We need a holder that joins a small drive to the cradle below it, at the wrist of a desktop arm. Datum: the yaw axis and the cradle's top face; x forward, z up, mm.

The drive hangs output down. Its output face is at z 2.8, and its body fills x -10.4 to 29.6, y ±10. That face takes 2 mm screws at x 20, y ±7, and at x 27, y 0. A Ø20 horn turns below it on the axis, down to z -0.7, where the wrist's Ø22.4 barrel begins.

From z 20.6 up the drive's case is metal and warm, and should stay in the open. The cradle has M2.5 threads, 4 deep, at x 10.7 and 34.7, y ±15.2. Its top is open at x 14.3 to 54.5, y ±10.1, over a second drive whose case begins at z -2.2. An optional camera mast screws to the front at y ±3.5, z 9.

Torque between drive and cradle reaches 4.4 N m at stall. Indoor use. Quantity: 300 a year.

A collar round the drive's lower end does the job. It is 18.6 mm high and stops 2 mm short of the warm metal case. The side walls are 2.5 mm thick and the front 4.3 mm, which gives the camera mast's two Ø2.5 holes some depth.

The drive's output face lies on a 2.8 mm floor with a Ø21 opening for the horn. Three screws come up through the floor, with 1.4 mm left under their heads. The heads are 1.7 mm high and stand 0.3 mm out of the floor, into the cradle's open top, 1.9 mm clear of the second drive.

Four ears of 4 mm radius take the cradle's screws. These lie 19.4 mm from the middle of their pattern, so stall puts 4,400 / (4 x 19.4) = 57 N on each. The heads sit 16 mm up, and a 20 mm screw fills the cradle's 4 mm of thread.

At 300 a year it is printed in PETG, standing on the face that meets the cradle. A chamfer at the top leads the drive in. Both sides have two windows.

The part in FreeCAD (millimetres):

```python
"""Yaw holder. Here the cradle's top face is at z = 16.6, not 0; x and y are the brief's."""

import FreeCAD as App
import Part
from FreeCAD import Vector
from math import sqrt

SERVO_L = 40
SERVO_W = 20
SERVO_H = 40
NOSE = 10.4  # output axis to the near end
TAIL, MID_X = SERVO_L - NOSE, NOSE - SERVO_L / 2
HORN_Z = 43.5
MOUNTS = [(-20, -7), (-20, 7), (-27, 0)]  # the three mounting screws of a face
CLEAR = 2.3
HORN_D = 20
FIT, SIDE_FIT = 0.1, 0.15  # play at each face, and at each side, of a servo
LEAD_IN = 0.5
HEAD_BORE = 4.4
CHEEK_FLOOR, WALL_FLOOR = 1.6, 1.4  # from a servo's face to the heads of its mounting screws
HORN_ROOM = HORN_D + 1
BARREL_TOP = 15.9
COLLAR_W, COLLAR_REAR, COLLAR_FRONT, COLLAR_Z, COLLAR_TOP = 25.4, -13, 34, 16.6, 35.2
EAR_R = 4
EARS = [(x, y) for x in (10.7, 34.7) for y in (-15.2, 15.2)]
EAR_SCREW_Z = 32.6
COLLAR_WINDOWS, COLLAR_WINDOW_Z, COLLAR_WINDOW_H = [(-3.5, 9), (22.5, 5)], 26, 12
CAMERA_HOLES, CAMERA_HOLE_D = [(-3.5, 25.6), (3.5, 25.6)], 2.5


def drill(shape, plane, points, d, depth):
    """Holes from the plane along its normal, or against it if the depth is negative."""
    direction = plane.Rotation.multVec(Vector(0, 0, depth))
    for x, y in points:
        shape = shape.cut(Part.makeCylinder(d / 2, abs(depth), plane.multVec(Vector(x, y, 0)), direction))
    return shape


def block(x, y, z):
    """A box between two values on each axis."""
    return Part.makeBox(x[1] - x[0], y[1] - y[0], z[1] - z[0], Vector(x[0], y[0], z[0]))


def level(z):
    return App.Placement(Vector(0, 0, z), App.Rotation())


YAW_SERVO = App.Placement(Vector(0, 0, BARREL_TOP + HORN_Z), App.Rotation(Vector(0, 1, 0), 180))


def servo_socket(shape, servo):
    """The pocket for a servo and the holes of its mounting screws. The top face lies against the wall."""
    pocket = block((-TAIL - FIT, NOSE + FIT), (-SERVO_W / 2 - SIDE_FIT, SERVO_W / 2 + SIDE_FIT), (-2 * FIT, SERVO_H))
    shape = shape.cut(pocket.transformed(servo.toMatrix()))
    seat = servo * level(SERVO_H + WALL_FLOOR)
    shape = drill(shape, seat, MOUNTS, CLEAR, -CHEEK_FLOOR)
    return drill(shape, seat, MOUNTS, HEAD_BORE, 8)


def rectangle(centre, width, height):
    x, y = width / 2, height / 2
    corners = [(-x, -y), (x, -y), (x, y), (-x, y), (-x, -y)]
    return Part.makePolygon([centre + Vector(u, v, 0) for u, v in corners])


def lead_in(shape, mouth, width, height):
    """Chamfers the mouth of a pocket that opens upwards; the point is the middle of the mouth."""
    inner = rectangle(mouth - Vector(0, 0, LEAD_IN), width, height)
    outer = rectangle(mouth, width + 2 * LEAD_IN, height + 2 * LEAD_IN)
    return shape.cut(Part.makeLoft([inner, outer], True, True))


def ear_fillet(ear, centre, foot):
    """The arc from a straight side to an ear, and the point where it meets the ear."""
    r = (foot - centre).Length
    touch = ear + (centre - ear) * (EAR_R / (EAR_R + r))
    middle = centre + (foot + touch - centre * 2).normalize() * r
    return Part.Arc(foot, middle, touch).toShape(), touch


def eared_side(rear, front, z, side):
    """One side of the outline, from the rear corner to the front face, and its two end points."""
    half = COLLAR_W / 2
    side_r, front_r = 6, 3
    edges = []
    corner = start = Vector(rear, side * half, z)
    for x, y in [ear for ear in EARS if ear[1] * side > 0]:
        ear = Vector(x, y, z)
        rise = half + side_r - abs(y)
        reach = sqrt((EAR_R + side_r) ** 2 - rise ** 2)

        foot = Vector(x - reach, side * half, z)
        arc, touch = ear_fillet(ear, Vector(x - reach, side * (half + side_r), z), foot)
        edges += [Part.LineSegment(start, foot).toShape(), arc]

        if x + EAR_R < front:
            start = Vector(x + reach, side * half, z)
            centre = Vector(x + reach, side * (half + side_r), z)
        else:
            drop = sqrt((EAR_R + front_r) ** 2 - (front + front_r - x) ** 2)
            start = Vector(front, side * (abs(y) - drop), z)
            centre = start + Vector(front_r, 0, 0)
        arc, leave = ear_fillet(ear, centre, start)
        edges += [Part.Arc(touch, ear + Vector(0, side * EAR_R, 0), leave).toShape(), arc]
    return edges, corner, start


def eared(rear, front, z):
    """The outline of holder and cradle at their joint, with four ears for the screws."""
    right, right_rear, right_front = eared_side(rear, front, z, -1)
    left, left_rear, left_front = eared_side(rear, front, z, 1)
    front_edge = Part.LineSegment(right_front, left_front).toShape()
    rear_edge = Part.LineSegment(left_rear, right_rear).toShape()
    return Part.Face(Part.Wire(right + [front_edge] + left[::-1] + [rear_edge]))


holder = eared(COLLAR_REAR, COLLAR_FRONT, COLLAR_Z).extrude(Vector(0, 0, COLLAR_TOP - COLLAR_Z))
holder = servo_socket(holder, YAW_SERVO)
holder = lead_in(holder, Vector(-MID_X, 0, COLLAR_TOP), SERVO_L + 2 * FIT, SERVO_W + 2 * SIDE_FIT)
holder = drill(holder, level(COLLAR_Z), [(0, 0)], HORN_ROOM, BARREL_TOP + HORN_Z - SERVO_H - COLLAR_Z)
for x, width in COLLAR_WINDOWS:
    window = block(
        (x - width / 2, x + width / 2),
        (-COLLAR_W, COLLAR_W),
        (COLLAR_WINDOW_Z - COLLAR_WINDOW_H / 2, COLLAR_WINDOW_Z + COLLAR_WINDOW_H / 2),
    )
    holder = holder.cut(window.makeFillet(2.3, [e for e in window.Edges if e.BoundBox.YLength > COLLAR_W]))
front = App.Placement(Vector(COLLAR_FRONT, 0, 0), App.Rotation(Vector(1, 1, 1), 120))  # x along y, normal +x
holder = drill(holder, front, CAMERA_HOLES, CAMERA_HOLE_D, TAIL - COLLAR_FRONT)  # for a camera mast
holder = drill(holder, level(EAR_SCREW_Z), EARS, 2.9, COLLAR_Z - EAR_SCREW_Z)
holder = drill(holder, level(EAR_SCREW_Z), EARS, 5.1, COLLAR_TOP - EAR_SCREW_Z)

result = holder.removeSplitter()
Part.show(result)
```
